Chassis for the core of a clear, thrown camera ball. Datum: z = 0 on the main board's back, x and y in that board.

- Main board: six 3.2 mm holes on a 108 mm circle, the first on +y, and two 2.2 mm holes at x = ±46.8. Connectors stand on it at (32, −40) and (22, 40).
- Rear board: face at z = 32, same six holes.
- Camera board: on a stand beyond the main board, screwed through that board's holes at (0, −54) and (±46.8, 27).
- Cell cage: stands at z = 3.5, 75 mm along x by 46 mm. Two 2 mm pegs at y = ±21, 1.8 mm long. Ears at x = ±42 bear at z = 9.8 and take 2.9 mm screws.
- Six cushions: 7 mm stems with 8.4 mm buttons, for a 3 mm wall. Their axes meet at z = −5.6, lean 12° toward +z, and lie ±41°, ±90° and ±139° from y. They bear 73.5 mm from that point.

The boards push with about 300 N each in a landing, the cell with 200 N; one cushion may see 1,800 N. Stay within 74.5 mm of the axes' meeting point: the shell's ribs begin at 81 mm, and the core travels 6.5 mm. See-through; 10,000 yearly.

No board should carry another, so this frame takes all three, on six 7 mm posts with screw holes at each end. It is moulded in clear polycarbonate.

Only the posts bear on the main board. The ribs and tray start 1.5 mm above it and leave room for components. Two pegs locate the board. Ribs 2.2 mm thick and 16 mm high tie the posts to six boxes, one for each cushion. A 2 mm tray between the ribs carries the cell cage and ends at y = ±27, so both connectors stay open.

Each box has a 3 mm outer wall square to its cushion. If one cushion takes all 1,800 N, its 15 mm shoulder presses on the wall at about 14 MPa. The boxes are open along z, so the core of the mould forms them.

The cushions' holes point sideways in six directions and would need six slides. At 10,000 a year I drill them in an indexing jig.

The part in CadQuery (millimetres):

```python
"""Carrier."""

import math
import cadquery as cq

BORE_DRAFT = 0.6
TAP29_PILOT = 2.5
BOARD = 1.6
MAIN_FRONT = -4
MAIN_BACK = MAIN_FRONT - BOARD
CARRIER_HEIGHT = 32
POST_COUNT, POST_R, POST_D, POST_PILOT_DEPTH = 6, 54, 7, 15
STANDOFF, FRAME_RIB, FRAME_TOP, TRAY = 1.5, 2.2, 17.5, 2  # only the posts touch the main board
TRAY_TOP = STANDOFF + TRAY
MOUNT_WIDTH, MOUNT_START, MOUNT_WALL, MOUNT_SINK = 15, 61.5, 3, 0.5  # the box that a cushion is buttoned into
CUSHION_ANGLES = [side * angle for angle in (41, 90, 139) for side in (1, -1)]  # from y
CUSHION_LEAN = 12
MOUNT_R = 73.5
STEM_D = 7
CELL = (37, 69, 5.5)
PAD_FITTED = 2
CRADLE_WALL = 2.3
CRADLE_BOSS_D = 6.4
CRADLE_SCREW_AT = 42
CRADLE_EAR = 3.5
CRADLE_ROOM = PAD_FITTED + CELL[2]
CRADLE_HEIGHT = CRADLE_ROOM + CRADLE_WALL
PEG_D = 2
PEG_LENGTH = 1.8
PEG_SPAN = 42


def polar(radius, angle):
    return radius * math.cos(math.radians(angle)), radius * math.sin(math.radians(angle))


def slope(angle):
    return math.tan(math.radians(angle))


MOUNT_PLACES = [
    cq.Location((0, 0, MAIN_BACK))
    * cq.Location((0, 0, 0), (0, 0, 1), 90 + angle)
    * cq.Location((0, 0, 0), (0, 1, 0), 90 - CUSHION_LEAN)
    * cq.Location((0, 0, MOUNT_R))
    for angle in CUSHION_ANGLES
]  # each cushion's shoulder, with z outward along its axis
FRAME_X, FRAME_Y = polar(POST_R, 180 / POST_COUNT)  # the carrier's side ribs and inner rungs meet in four of its posts


def wedge(start, end, width, bottom, top):
    """A bar between two points in plan that has its width at the bottom and narrows by the draft toward the top."""
    dx, dy = end[0] - start[0], end[1] - start[1]
    near = width / 2
    far = near - (top - bottom) * slope(BORE_DRAFT)
    plane = cq.Plane(origin=(start[0], start[1], 0), xDir=(-dy, dx, 0), normal=(dx, dy, 0))
    return (
        cq.Workplane(plane)
        .polyline([(-near, bottom), (near, bottom), (far, top), (-far, top)])
        .close()
        .extrude(math.hypot(dx, dy))
    )


def frame_rib(start, end):
    return wedge(start, end, FRAME_RIB, STANDOFF, FRAME_TOP)


def beyond(place, distance):
    """What lies outside a mount's face, or outside a plane so far inside it."""
    return (
        cq.Workplane(cq.Plane(place))
        .workplane(offset=-distance)
        .box(2 * MOUNT_WIDTH, 2 * MOUNT_WIDTH, MOUNT_WIDTH, centered=(True, True, False))
    )


def mount_rooms():
    """The hollows behind the mounts' faces, open at both ends."""
    outline = cq.Sketch().rect(MOUNT_WIDTH, MOUNT_WIDTH - 2 * FRAME_RIB).vertices().fillet(0.8)
    room = (
        cq.Workplane("XY", origin=(MOUNT_START + FRAME_RIB + MOUNT_WIDTH / 2, 0, 0))
        .placeSketch(outline)
        .extrude(FRAME_TOP, taper=BORE_DRAFT)
    )
    return [
        room.rotate((0, 0, 0), (0, 0, 1), 90 + angle).cut(beyond(place, MOUNT_WALL))
        for angle, place in zip(CUSHION_ANGLES, MOUNT_PLACES)
    ]


def carrier_blank():
    """The carrier as moulded; z = 0 lies on the main board's back."""
    nose = (MOUNT_START + 2 * FRAME_RIB, (MOUNT_WIDTH - FRAME_RIB) / 2)
    outline = cq.Sketch().rect(MOUNT_WIDTH, MOUNT_WIDTH).vertices().fillet(1)
    mount = (
        cq.Workplane("XY", origin=(MOUNT_START + MOUNT_WIDTH / 2, 0, STANDOFF))
        .placeSketch(outline)
        .extrude(FRAME_TOP - STANDOFF, taper=BORE_DRAFT)
    )
    base = cq.Workplane("XY", origin=(0, 0, STANDOFF))
    part = base.box(2 * FRAME_X, 2 * FRAME_Y, TRAY, centered=(True, True, False))
    for side in (1, -1):
        part = part.union(frame_rib((side * FRAME_X, -POST_R), (side * FRAME_X, POST_R)))
        for y in (FRAME_Y, POST_R):
            part = part.union(frame_rib((-FRAME_X, side * y), (FRAME_X, side * y)))
        for end in (1, -1):
            part = part.union(frame_rib((side * FRAME_X, end * FRAME_Y), (side * nose[0], end * nose[1])))
    for angle in CUSHION_ANGLES:
        part = part.union(mount.rotate((0, 0, 0), (0, 0, 1), 90 + angle))
    for place in MOUNT_PLACES:
        part = part.cut(beyond(place, 0))
    for room in mount_rooms():
        part = part.cut(room)

    feet = cq.Workplane("XY").polarArray(POST_R, 90, 360, POST_COUNT).circle(POST_D / 2).extrude(STANDOFF)
    posts = (
        cq.Workplane("XY", origin=(0, 0, STANDOFF))
        .polarArray(POST_R, 90, 360, POST_COUNT)
        .circle(POST_D / 2)
        .extrude(CARRIER_HEIGHT - STANDOFF, taper=BORE_DRAFT)
    )
    lower_pilots = (
        cq.Workplane("XY")
        .polarArray(POST_R, 90, 360, POST_COUNT)
        .circle(TAP29_PILOT / 2)
        .extrude(POST_PILOT_DEPTH, taper=BORE_DRAFT)
    )
    upper_pilots = (
        cq.Workplane("XY", origin=(0, 0, CARRIER_HEIGHT))
        .workplane(invert=True)
        .polarArray(POST_R, 90, 360, POST_COUNT)
        .circle(TAP29_PILOT / 2)
        .extrude(POST_PILOT_DEPTH, taper=BORE_DRAFT)
    )
    part = part.union(feet).union(posts).cut(lower_pilots).cut(upper_pilots)

    locating_pegs = (
        cq.Workplane("XY", origin=(0, 0, -PEG_LENGTH))
        .pushPoints([(FRAME_X, 0), (-FRAME_X, 0)])
        .circle(PEG_D / 2)
        .extrude(PEG_LENGTH + STANDOFF)
        .faces("<Z")
        .edges()
        .chamfer(0.3)
    )
    part = part.union(locating_pegs)

    # Bosses and peg holes for the cradle
    boss_top = TRAY_TOP + CRADLE_HEIGHT - CRADLE_EAR
    screws = [(CRADLE_SCREW_AT, 0), (-CRADLE_SCREW_AT, 0)]
    bosses = (
        cq.Workplane("XY", origin=(0, 0, TRAY_TOP))
        .pushPoints(screws)
        .circle(CRADLE_BOSS_D / 2)
        .extrude(boss_top - TRAY_TOP, taper=BORE_DRAFT)
    )
    part = part.union(bosses)
    for side in (1, -1):
        part = part.union(
            wedge((side * CRADLE_SCREW_AT, 0), (side * FRAME_X, 0), CRADLE_BOSS_D / 2, TRAY_TOP, boss_top)
        )
    boss_pilots = (
        cq.Workplane("XY", origin=(0, 0, boss_top))
        .workplane(invert=True)
        .pushPoints(screws)
        .circle(TAP29_PILOT / 2)
        .extrude(boss_top - STANDOFF, taper=BORE_DRAFT)
    )
    peg_holes = (
        cq.Workplane("XY", origin=(0, 0, STANDOFF))
        .pushPoints([(0, PEG_SPAN / 2), (0, -PEG_SPAN / 2)])
        .circle(PEG_D / 2 + 0.1)
        .extrude(TRAY)
    )
    return part.cut(boss_pilots).cut(peg_holes)


part = carrier_blank()
for place in MOUNT_PLACES:
    part = part.copyWorkplane(cq.Workplane(cq.Plane(place))).cskHole(
        STEM_D, STEM_D + 2 * MOUNT_SINK, 90, depth=MOUNT_WALL
    )

result = part
```
